We need the spring that turns a belt tensioner's arm and also pushes it forward onto its conical pivot.

It sits between two cast seats on a common axis, 41 mm apart over the wire. Inside it are collars of 24 mm radius; outside, a wall at 32.9 mm. Each seat anchors a wire end that runs out radially, to at most 40 mm radius. With the arm held back, the front anchor is at 1.5° and the rear one at 111.5°, anticlockwise from the front.

The arm swings from 5° clockwise of that place to 49° anticlockwise, and the spring drives it anticlockwise. Wanted: about 26 N m at mid-travel, at least 12 N m at the anticlockwise end, and about 500 N of thrust. It may wait for years in the held-back position. Spray and salt reach it, at -40 to 120 °C. 100,000 a year.

Torque and thrust must come from one coil inside a ring 24 to 32.9 mm in radius. Wire of 6.5 mm on a 55 mm mean diameter leaves 0.25 mm to the collars when held back, and still clears them when wound 5° tighter.

With 4.22 turns the rate is 0.43 N m a degree. Wound 82° at the held-back place, it gives 35.4 N m there, 26 at mid-travel and 14 at the far end. Held back, the wire carries 1,315 MPa, or 0.69 of the 1,900 MPa of chrome-silicon wire; plain spring wire would take a set.

A fitted pitch of 8.2 mm keeps the coils 1.7 mm apart. The free length is 61 mm, so fitting squeezes it by 20 mm, and 26 N/mm gives 520 N.

Both ends bend outward at R 10 and finish in 3 mm of straight wire. The spring is coiled left-handed, so that winding the arm back closes it, then shot peened, preset and coated with zinc flake, which avoids the hydrogen of electroplating.

CAD program (FreeCAD, mm):

```python
"""Spring, drawn as fitted with the arm held back, not in its free shape.

The coil's axis is z and the front is up; z = 0 is the wire's centre at the rear end.
The whole is turned 96° clockwise from the brief's angles: the rear end points to 15.5°, not 111.5°.
"""

from math import asin, cos, degrees, pi, radians, sin, tan
import FreeCAD as App
import Part
from FreeCAD import Vector

wire_d, coil_r, pitch = 6.5, 27.5, 8.2
whole_turns, front_leg_a, rear_leg_a, hook_r, leg = 4, 1.5, 111.5, 10, 3
hook_a = degrees(asin(hook_r / (coil_r + hook_r)))
wrap = whole_turns * 360 + rear_leg_a - front_leg_a - 2 * hook_a
height = pitch * wrap / 360


def polar(r, angle, z=0):
    return Vector(r * cos(radians(angle)), r * sin(radians(angle)), z)


coil = Part.makeHelix(pitch, height, coil_r, 0, True).Edges[0]
hook_start = polar(coil_r, 0)
hook_end = polar(hook_r / tan(radians(hook_a)), hook_a)

# The arc leaves along the coil's tangent; its middle lies on the bisector of tangent and chord
chord = hook_end - hook_start
bisector = Vector(0, 2 * pi * coil_r, -pitch).normalize() + chord * (1 / chord.Length)
hook_mid = hook_start + bisector * (chord.Length / bisector.Length**2)
hook = Part.Arc(hook_start, hook_mid, hook_end).toShape()
leg_dir = hook.tangentAt(hook.LastParameter)
leg_end = hook_end + leg_dir * leg
tip = Part.makeLine(leg_end, hook_end)


# The same hook and leg, turned over, at the top end of the coil
def at_top_end(edge):
    turned_over = edge.rotated(Vector(0, 0, 0), Vector(1, 0, 0), 180)
    turned = turned_over.rotated(Vector(0, 0, 0), Vector(0, 0, 1), -wrap)
    return turned.translated(Vector(0, 0, height))


path = Part.Wire([tip, hook, coil, at_top_end(hook), at_top_end(tip)])

profile = Part.Wire([Part.Circle(leg_end, leg_dir, wire_d / 2).toShape()])
result = path.makePipeShell([profile], True, False)
Part.show(result)
```
